Right wall of the welded chassis of a 335 kg indoor vehicle, 300 a year. Positions are (x, z) in mm: x rearward from the drive axle, z from the floor.
- The outer face is flush with the nose, which ends at x -575, z 222 to 400.
- Behind, it meets a rear wall at x -12, up to z 400, and a folded tail at x 88, top 345, outer radius 18. The floor's underside is at z 25.
- A 200 wheel at (0, 100) turns in the wall's plane.
- Fork tubes 150 x 50 x 4 open through it at (-430, 332) and (-152, 332).
- A guide arm, z 185 to 215, sweeps through the front as far back as x -511, where a buffer catches it.
- M6 screws from outside: (-550, 318), (-38, 318), (-538, 155). From inside, held by the wall: (-425, 139).
- M4 screws held by the wall: (-345, 385), (-317, 271), (-225, 271). The first holds the mains earth against the inner face, which must be bare there.
- A snap-in inlet needs 90 x 28 at (-291, 344).

Nearly everything here is a hole or an edge in one plane, so one flat laser-cut blank sets all the positions together. I use S235, which welds readily to the rest of the chassis. At 5 mm it gives five turns to the M6 thread and seven to the M4, so no nuts are needed behind them.

The fork openings are 142 x 42, the bore of the tubes; the tube ends weld to the inner face and the forks meet no step. The wheel arch has radius 112, 12 clear of the tyre. Behind the axle the plate stops at z 195.

The arm's gap runs from z 170 to 222 and back to x -430. That leaves 7 above the arm and 81 behind it where its buffer catches it; the buffer's give takes a part of the 81. Below the gap the skirt starts at x -550, which keeps 12 between its edge and the centre of the M6 hole there. The tail corner has the folded plate's radius of 18, so the two weld flush. Edges are broken before coating, since hands reach them. On the inner face a spot 12 across, round the M4 hole at (-345, 385), is masked from the coating, so that the earth meets bare steel.

The model, in CadQuery:

```python
"""Right side plate, drawn flat: y here is the height that the brief calls z. The outer face is at z = 0, and the thickness runs inward along +z."""

import cadquery as cq

plate_t = 5
clear = {3: 3.4, 4: 4.5, 5: 5.5, 6: 6.6, 8: 9, 10: 11, 12: 13}  # ISO 273 clearance holes
sill_z = 25
crease_z = 400
deck_z = 345
seam_x = -575
skirt_x = -550
step_x = -12
tail_x = 88
tail_r = 18
nose_low, arm_gap_z, arm_gap_x = 170, 222, -430
wheel_d = 200
arch_r = 112
axle_z = wheel_d / 2
fork_xs, fork_z, fork_w, fork_h, fork_wall = (-430, -152), 332, 150, 50, 4
port_at, port_w, port_h = (sum(fork_xs) / 2, 344), 90, 28
hood_screws = [(-550, 318), (-38, 318)]
bay_x = -271
chassis_earth = (-345, 385)
plug_z = 271
socket_screw_x = 46
holder_bolt = (-538, 155)
holder_rear_bolt = (-425, 139)
both = (-1, 1)


def window(w, h, r):
    return cq.Sketch().rect(w, h).vertices().fillet(r)


def side_wall():
    """The outline with the wheel arch, the fork and inlet openings and the M6 holes."""
    return (
        cq.Workplane("XY")
        .moveTo(skirt_x, sill_z)
        .lineTo(tail_x, sill_z)
        .lineTo(tail_x, deck_z - tail_r)
        .tangentArcPoint((tail_x - tail_r, deck_z), relative=False)
        .lineTo(step_x, deck_z)
        .lineTo(step_x, crease_z)
        .lineTo(seam_x, crease_z)
        .lineTo(seam_x, nose_low)
        .lineTo(skirt_x, nose_low)
        .close()
        .extrude(plate_t)
        .pushPoints([(0, axle_z)])
        .circle(arch_r)
        .cutBlind(plate_t)
        .polyline([(-arch_r, 0), (tail_x + 1, 0), (tail_x + 1, 195), (0, 195), (0, axle_z), (-arch_r, axle_z)])
        .close()
        .cutBlind(plate_t)
        .pushPoints([(x, fork_z) for x in fork_xs])
        .placeSketch(window(fork_w - 2 * fork_wall, fork_h - 2 * fork_wall, 4))
        .cutBlind(plate_t)
        .pushPoints([port_at])
        .rect(port_w, port_h)
        .cutBlind(plate_t)
        .pushPoints([*hood_screws, holder_bolt])
        .circle(clear[6] / 2)
        .cutBlind(plate_t)
        .pushPoints([holder_rear_bolt])
        .circle(6 / 2)
        .cutBlind(plate_t)
    )


arm_gap_w = arm_gap_x - (seam_x - 20)

result = (
    side_wall()
    .pushPoints([(arm_gap_x - arm_gap_w / 2, (nose_low + arm_gap_z) / 2)])
    .placeSketch(window(arm_gap_w, arm_gap_z - nose_low, 6))
    .cutBlind(plate_t)
    .pushPoints([chassis_earth, *[(bay_x + s * socket_screw_x, plug_z) for s in both]])
    .circle(4 / 2)
    .cutBlind(plate_t)
)
```
